- A weatherproof service door for the rear of an outdoor control cabinet, 600 a year, opened by hand through 130 degrees.
- Datum: the centre of the opening, which is 528 x 404 mm; x runs away from the hinges.
- Hinges: knuckles 12.7 in diameter on the door's edge, axis at x = -285.4.
- Seal: square bars, 9.5 mm, stand on the door's inner face round 529 x 405. They carry a 5 mm sponge, which must be pressed to about 3.6 against the cabinet's flat frame.
- Lock: a barrel of 22 diameter with flats 20 apart, at x = 235, mid-height.
- Two pointers inside must be readable with the door shut. They need views of 80 x 40 centred on (76, 168) and (-201, 13). Behind each, a clear pane of 120 x 64 on a foam gasket keeps the rain out; four studs welded to the door's inner face hold it.
- Room: to x = 285, 220 up and 230 down.
- No dedicated press tool.

I fold the door to a shallow tray from 1.9 mm S235, cut by laser. Folding stiffens all four edges without a press tool. The folds end 4.3 mm short of each corner, so that neighbours don't collide in the brake.

The tray is 558 x 436 mm. That covers the seal bars, whose outside is 548 x 424, and brings the hinge edge up to the knuckles.

Its depth follows from the seal: 1.9 of sheet, 9.5 of bar and 3.6 of pressed sponge make 15. At 14 deep, the folds stop 1 mm off the frame. They shelter the sponge and never touch before it is squeezed.

Two windows of 84 x 44 mm with 8 mm corners show the pointers. The lock's hole is 22.3 mm with flats 20.2 apart, which stops the barrel turning. Cut edges are broken by 0.3 mm before painting.

The part in CadQuery (millimetres):

```python
"""Door."""

import cadquery as cq

GAUGE_14 = 1.9
EDGE = 0.5  # extra gap between neighbouring folds at a corner
SHEET_EDGE = 0.3  # the outer panels' cut edges are broken by hand before folding and welding
HATCH = (7, 234)  # centre of the opening, the door's origin; this and PORTS are measured from the cabinet's origin
DOOR_W = 558
DOOR_H = 436
DOOR_D = 14
LOCK_X = 235
LOCK_D = 22
LOCK_FLATS = 20
PORTS, PORT_W, PORT_H = [(83, 402), (-194, 247)], 84, 44  # door windows before the two pointers


def flatted(diameter, flats, height):
    """A round bar with two flats, at x = -flats / 2 and x = flats / 2."""
    bar = cq.Workplane("XY").rect(flats, 2 * diameter).extrude(height)
    return cq.Workplane("XY").circle(diameter / 2).extrude(height).intersect(bar)


def channel(plane, width, depth, wall, bend):
    """A folded U with its back on y = 0 and its legs toward +y."""
    out, inside = width / 2, width / 2 - wall
    outer = bend + wall
    return (
        cq.Workplane(plane)
        .moveTo(-out, depth)
        .lineTo(-out, outer)
        .tangentArcPoint((outer, -outer))
        .lineTo(out - outer, 0)
        .tangentArcPoint((outer, outer))
        .lineTo(out, depth)
        .lineTo(inside, depth)
        .lineTo(inside, outer)
        .tangentArcPoint((-bend, -bend))
        .lineTo(-inside + bend, wall)
        .tangentArcPoint((-bend, bend))
        .lineTo(-inside, depth)
        .close()
    )


def folded_door():
    corner = 2 * GAUGE_14 + EDGE  # the folds end just short of each other
    sides = channel("XZ", DOOR_W, DOOR_D, GAUGE_14, GAUGE_14).extrude(DOOR_H / 2 - corner, both=True)
    ends = channel("YZ", DOOR_H, DOOR_D, GAUGE_14, GAUGE_14).extrude(DOOR_W / 2 - corner, both=True)
    lock = flatted(LOCK_D + 0.3, LOCK_FLATS + 0.2, GAUGE_14).translate((LOCK_X, 0, 0))
    ports = (
        cq.Workplane("XY")
        .pushPoints([(x - HATCH[0], y - HATCH[1]) for x, y in PORTS])
        .rect(PORT_W, PORT_H)
        .extrude(GAUGE_14)
        .edges("|Z")
        .fillet(8)
    )
    return sides.union(ends).cut(lock).cut(ports)


def is_cut_edge(edge):
    """True for the long rims and the cutouts, not for fold lines or edges across the sheet."""
    fold = edge.Length() > DOOR_H / 2 and edge.Center().z < DOOR_D / 2
    return not fold and abs(edge.Length() - GAUGE_14) > 1e-3


result = folded_door().edges().filter(is_cut_edge).chamfer(SHEET_EDGE)
```
